Two infrared sensors watch the floor ahead of our robot, so it stops before stairs. They need a mount inside the front cover, one per robot, 2,000 a year.

Datum: floor and robot centre, x sideways, y negative to the front, z up. The centres of the sensors' backs must be at x ±47.7, y -86.3, z 159.1. Each looks forward, 25 degrees down and 18 degrees outward. If the aim is off by more than 1.7 degrees, the beam clips its window. Each sensor weighs 3.6 g and has two 3.2 mm holes, 37 mm apart on a level line through its middle. Screws come from the front.

The cover has two posts that end at y -96.8, at x ±20, z 190. They take 2.9 mm screws, driven from the rear. A laser scanner 70 mm across stands below and between the sensors, its middle at x 0, y -82 and its top at z 152. It looks out to the front at z 141, and the mount must not block its view. Nobody will adjust the aim by hand.

The load is nothing; the angle is everything. With no adjustment, both sensors belong on one part, whose angles come from the press brake and not from assembly.

Tilting down and then turning outward would take two bends a side, and their errors would add. The two angles combine into one bend of 30.5 degrees about a slanted line, 33.5 degrees from level. So each sensor gets one tab with one bend, and the pair mirror each other on a common plate.

1.52 mm steel sheet is stiff enough to keep the angle. The plate lies flat against the cover's posts, with 3.4 mm holes at x ±20. The tabs start 30 mm wide and spread to take the sensor's 37 mm hole spacing. Their holes are tapped M3, so the sensors screw on from the front without loose nuts.

The tabs' lowest edges are at about z 154.6, which leaves 2.5 mm over the scanner.

CAD program (CadQuery, mm):

```python
"""Floor bracket. Hangs in the front shell; each tab is bent about a slanted line, which aims its sensor down and out. x and y are the robot's x and z; z = 0 is the plate's rear face, at the robot's y -95.3, and z points to the front."""

import math
import cadquery as cq

TORSO_ROWS = [(64, 155, 140, 140, 2.05), (233, 141, 123, 126, 2.2), (470, 132, 74, 90, 2.6)]
SHEET = 1.52
M3 = 3
CLEAR_M3 = 3.4
FLOOR_X, FLOOR_DIP, FLOOR_TOE, FLOOR_SETBACK = 60, 25, 18, 44  # where they cross the window; degrees down and out; their backs behind the window
FLOOR_Z = 140.5
FLOOR_PITCH, FLOOR_TAB, FLOOR_SCREW = 37, (30, 20), (20, 190)  # tab: width of its bend, and from there to the sensor


def across(y=0):
    """A plane at y whose sketch axes are the robot's x and z; its normal points to the front."""
    return cq.Plane.named("XZ", (0, y, 0))


def between(rows, z):
    """The sizes at z, on a parabola through three rows."""
    weights = [math.prod((z - o[0]) / (r[0] - o[0]) for o in rows if o is not r) for r in rows]
    return [sum(w * r[i] for w, r in zip(weights, rows)) for i in range(1, len(rows[0]))]


def belly(x, z):
    """The y of the torso's skin at x and z."""
    half, front, _, full = between(TORSO_ROWS, z)
    return -front * (1 - abs(x / half) ** full) ** (1 / full)


def polar(r, degrees):
    return r * math.cos(math.radians(degrees)), r * math.sin(math.radians(degrees))


def fold(at, heading, width, angle, t):
    """A bend of inside radius t at the edge `at` of a sheet that lies on z = 0. Gives the bend and the plane of the leg beyond it."""
    edge = cq.Location((*at, 0), (0, 0, 1), heading - 90)
    bend = cq.Workplane("XZ").moveTo(0, t / 2).rect(width, t).revolve(angle, (0, -t), (-1, -t))
    leg = edge * cq.Location((0, 0, -t), (1, 0, 0), -angle) * cq.Location((0, 0, t))
    return bend.val().moved(edge), cq.Plane(leg)


ahead, down = polar(1, FLOOR_DIP)
toe_x, toe_y = polar(1, FLOOR_TOE)
FLOOR_SIGHT = cq.Vector(ahead * toe_y, -ahead * toe_x, -down)  # the left sensor's
FLOOR_BACK = cq.Vector(FLOOR_X, belly(FLOOR_X, FLOOR_Z), FLOOR_Z) - FLOOR_SIGHT * FLOOR_SETBACK
FLOOR_SENSOR = cq.Plane(FLOOR_BACK, cq.Vector(toe_x, toe_y, 0), FLOOR_SIGHT)
FLOOR_HEADING = math.degrees(math.atan2(FLOOR_SIGHT.z, FLOOR_SIGHT.x))
FLOOR_BEND = math.degrees(FLOOR_SIGHT.getAngle(cq.Vector(0, -1, 0)))
_, leg = fold((0, 0), FLOOR_HEADING, FLOOR_TAB[0], FLOOR_BEND, SHEET)
FLOOR_ROOT = FLOOR_BACK - across().toWorldCoords(leg.toWorldCoords((0, FLOOR_TAB[1], SHEET)))  # middle of the left tab's bend
FLOOR_BRACKET_AT = across(FLOOR_ROOT.y)

ends = [polar(FLOOR_TAB[0] / 2, FLOOR_HEADING + turn) for turn in (-90, 90)]
left = [(FLOOR_ROOT.x + x, FLOOR_ROOT.z + y) for x, y in ends] + [(FLOOR_SCREW[0] + 12, FLOOR_SCREW[1] + 8)]
plate = (
    cq.Workplane("XY")
    .polyline(left + [(-x, y) for x, y in left[::-1]])
    .close()
    .pushPoints([(way * FLOOR_SCREW[0], FLOOR_SCREW[1]) for way in (-1, 1)])
    .circle(CLEAR_M3 / 2)
    .extrude(SHEET)
)

bend, leg = fold((FLOOR_ROOT.x, FLOOR_ROOT.z), FLOOR_HEADING, FLOOR_TAB[0], FLOOR_BEND, SHEET)


def under(x, y):
    """Where a point of the left sensor lies in the sketch of its tab."""
    spot = leg.toLocalCoords(FLOOR_BRACKET_AT.toLocalCoords(FLOOR_SENSOR.toWorldCoords((x, y))))
    return spot.x, spot.y


reach = FLOOR_PITCH / 2 + 5
tab = (
    cq.Workplane(leg)
    .polyline(
        [(-FLOOR_TAB[0] / 2, 0), (FLOOR_TAB[0] / 2, 0)]
        + [under(a * reach, b * 5) for a, b in ((-1, 1), (-1, -1), (1, -1), (1, 1))]
    )
    .close()
    .pushPoints([under(k * FLOOR_PITCH / 2, 0) for k in (-1, 1)])
    .circle(M3 / 2)
    .extrude(SHEET)
    .union(bend)
)

result = plate.union(tab).union(tab.mirror("YZ"))
```
